Inside a tubular camera head, a circuit board has to stand upright against the back, sockets facing forward, so that plugs can be pushed on through the front opening. Please design its holder; we build 12 heads a year.

Datum: the tube's axis, at mid-length. The bore is 72 mm. The board is 84 × 40 mm, with its rear face 28 mm behind the axis. Its four M2.5 fixing points lie 39 mm to the right and 35 mm to the left, 10.5 mm above and below the axis. The holder can be fixed only to the left end cap, whose inner face is 46 mm from mid-length. That face has two M2.5 threads, 22.5 mm behind the axis and 11 mm above and below it. The right cap's inner face is also at 46 mm. Plugs push with some 20 N.

One bent sheet does this: a long leg behind the board and a short foot on the left cap. It is laser cut from 1.5 mm 5052, which bends without cracking and is soft enough for self-clinching standoffs. Four of these, 4 mm high in 4.2 mm holes, bring the board to its place and need no nuts behind it, where no tool reaches. Makers ask for about 6 mm from their centres to any edge. The leg's free end gives that, but its long edges lie only 4.5 mm away, so pressing them in can bulge these edges toward the bore. The bore leaves no room for a higher leg, so I have the standoffs pressed in with the leg in a nest 30 mm wide that backs both long edges.

The leg's back lies 32 mm behind the axis, where the bore is only 33 mm high, so the leg is 30 mm high. It hangs from one end, but its edges stand just 0.7 mm off the bore. When a plug is pushed on, the leg leans on the tube instead of bending further. It ends 1 mm short of the right cap; a leg 1.5 mm shorter would leave the standoffs only 4.5 mm from this end too. The foot is 13 mm deep and has two 2.9 mm holes for the cap's screws.

The part in CadQuery (millimetres):

```python
"""Board shelf. It holds the board against the back of the bore, with its sockets toward the front opening.
From the tube's axis at mid-length, X points forward, Y up and Z to the right."""

import cadquery as cq

CAP_INNER = 46
SHELF_SCREWS = [(-22.5, 11), (-22.5, -11)]
SHELF_BACK = -32
SHELF_T = 1.5
SHELF_HALF = 15  # only 4.5 from the standoffs' centres: a nest backs both long edges while they are pressed in
SHELF_END = 45  # 6 from the standoffs' centres, and 1 short of the right cap
SHELF_FOOT = -19
HEAD_BOARD_POSTS = [(x, s * 10.5) for x in (-39, 35) for s in (1, -1)]
CLEARANCE = {2: 2.4, 2.5: 2.9, 3: 3.4, 4: 4.5}


def side_plane(z, way=1):
    """A face that looks to the right (or, with way -1, to the left); its x is X."""
    return cq.Plane((0, 0, z), (1, 0, 0), (0, 0, way))


def front_plane(x, way=1):
    """A face that looks forward (or back); its y is Y."""
    return cq.Plane((x, 0, 0), (0, 0, -way), (way, 0, 0))


front, foot = SHELF_BACK + SHELF_T, CAP_INNER - SHELF_T
section = [
    (SHELF_BACK, SHELF_END),
    (front, SHELF_END),
    (front, -foot),
    (SHELF_FOOT, -foot),
    (SHELF_FOOT, -CAP_INNER),
    (SHELF_BACK, -CAP_INNER),
]
shelf = (
    cq.Workplane("XZ")
    .polyline(section)
    .close()
    .extrude(SHELF_HALF, both=True)
    .edges(cq.selectors.NearestToPointSelector((front, 0, -foot)))
    .fillet(SHELF_T)
    .edges(cq.selectors.NearestToPointSelector((SHELF_BACK, 0, -CAP_INNER)))
    .fillet(2 * SHELF_T)
)
shelf = (
    shelf.copyWorkplane(cq.Workplane(side_plane(-foot)))
    .pushPoints(SHELF_SCREWS)
    .hole(CLEARANCE[2.5], SHELF_T)
)
shelf = (
    shelf.copyWorkplane(cq.Workplane(front_plane(front)))
    .pushPoints(HEAD_BOARD_POSTS)
    .hole(4.2, SHELF_T)
)

result = shelf
```
